Under a laser welding head, this part guides shield gas onto the weld and holds the cover glass, 38 x 2, which an operator must be able to change within minutes without taking out the lenses. The head's flat underside reaches, from the beam's axis, 30 back, 52 forward and 32 to each side, with metal for M4 threads at ±20, ±20; an O-ring of 38 outside and 1.5 cord seals the glass against it. The beam, up to 2 kW, is about 9 wide at the glass and 7 wide 16 mm lower, and its focus lies some 91 under the head. Gas comes by a 6 mm tube with an M5 fitting from the front; spatter and reflected light hit the part all day, and the head above is water-cooled; 120 a year.

Heat and spatter choose the material: copper reflects much of the stray laser light, passes its heat up into the cooled head, and spatter sticks to it poorly. It is milled from plate, 72 x 54 x 16, inside the head's outline, and has a copper tube brazed on below.

The glass lies in a recess of 38.1, 3.2 deep. That is its own 2 mm plus 1.2 for the O-ring, which is squeezed by a fifth. Glass and ring come away with the nozzle when four M4 screws are undone, and the lenses stay in place.

Below the glass a chamber of 30 collects the gas, which leaves with the beam through a 12 mm hole. The beam is 7 to 8 wide there, so about 2 mm remain all round.

The tube, 12 inside and 16 outside, carries the gas on towards the weld. Without it the mouth would stand 91 - 16 = 75 mm over the focus, and a free jet stays unmixed for about five diameters, here 60 mm, so air would come in with the gas. The tube reaches 45 mm down and ends 75 - 45 = 30 mm over the weld, half of those 60; the beam only narrows on its way through. It isn't longer because the robot's wrist folds the head back by up to 118 degrees: there the tube passes the forearm by 7 mm, and one of 60 would touch it. It is let 2 mm into the plate, which centres it for brazing.

The gas enters from the front through an M5 port and a 4 mm hole that breaks into the chamber, under the glass. The screw heads are sunk flush.

The part in FreeCAD (millimetres):

```python
"""Gas nozzle. The beam's axis stands at x = 60, y = 0 and the head's underside is z = -96; x runs forward, z up."""

import FreeCAD as App
import Part
from FreeCAD import Vector

LEAD_IN = 0.5
PITCH = {3: 0.5, 4: 0.7, 5: 0.8, 6: 1, 8: 1.25, 10: 1.5, 12: 1.75, 16: 2}
TAP_DRILL = {3: 2.5, 4: 3.3, 5: 4.2, 6: 5, 8: 6.8, 10: 8.5, 12: 10.2, 16: 14}
CLEARANCE = {3: 3.4, 4: 4.5, 5: 5.5, 6: 6.6, 8: 9, 10: 11, 16: 18}
COUNTERBORE = {3: 6.5, 4: 8, 5: 10, 6: 11, 8: 15, 10: 18, 16: 32}


def drill(shape, mouth, way, steps):
    """Cuts a stepped hole: (diameter, depth) from the mouth inward along way."""
    top = 0
    for d, depth in steps:
        shape = shape.cut(Part.makeCylinder(d / 2, depth - top, mouth + way * top, way))
        top = depth
    return shape


def bore(shape, mouth, way, steps):
    """A stepped seat: (diameter, depth) from the mouth inward, each step with a lead-in."""
    top = 0
    for d, depth in steps:
        shape = shape.cut(Part.makeCone(d / 2 + LEAD_IN, d / 2, LEAD_IN, mouth + way * top, way))
        start = top + LEAD_IN
        shape = shape.cut(Part.makeCylinder(d / 2, depth - start, mouth + way * start, way))
        top = depth
    return shape


CORD_GAP = 1.2
BEAM_AT = (60, 0)
LENS_D = 38
WINDOW_T = 2
LENS_SEAT = LENS_D + 0.1
TOOL_BODY_Z = (-96, 10)
TOWER_SCREWS = [(BEAM_AT[0] + x, BEAM_AT[1] + y) for x in (-20, 20) for y in (-20, 20)]
NOZZLE, NOZZLE_T = (34, 106, -27, 27), 16
NOZZLE_Z = TOOL_BODY_Z[0] - NOZZLE_T
TUBE_D, TUBE_L = 16, 45  # let 2 into the plate and brazed; it ends 30 over the weld, and clears the forearm when the wrist is folded
NOZZLE_BORE = [(LENS_SEAT, CORD_GAP + WINDOW_T), (30, 12), (12, NOZZLE_T + TUBE_L)]  # cover glass and O-ring come off with the nozzle

UP, DOWN = Vector(0, 0, 1), Vector(0, 0, -1)

x0, x1, y0, y1 = NOZZLE
plate = Part.makeBox(x1 - x0, y1 - y0, NOZZLE_T, Vector(x0, y0, NOZZLE_Z))
plate = plate.makeFillet(3, [e for e in plate.Edges if e.BoundBox.ZLength > NOZZLE_T / 2])
tube = Part.makeCylinder(TUBE_D / 2, TUBE_L, Vector(*BEAM_AT, NOZZLE_Z - TUBE_L))
part = plate.fuse(tube).removeSplitter()

part = bore(part, Vector(*BEAM_AT, TOOL_BODY_Z[0]), DOWN, NOZZLE_BORE)

for x, y in TOWER_SCREWS:
    part = drill(part, Vector(x, y, NOZZLE_Z), UP, [(COUNTERBORE[4], 4), (CLEARANCE[4], NOZZLE_T)])

# gas inlet: M5 tap, then a 4 mm drill into the bore
part = drill(part, Vector(x1, 0, NOZZLE_Z + 9), Vector(-1, 0, 0),
             [(5, 7), (TAP_DRILL[5], 7 + 3 * PITCH[5]), (4, 33)])

result = part.removeSplitter()
Part.show(result)
```
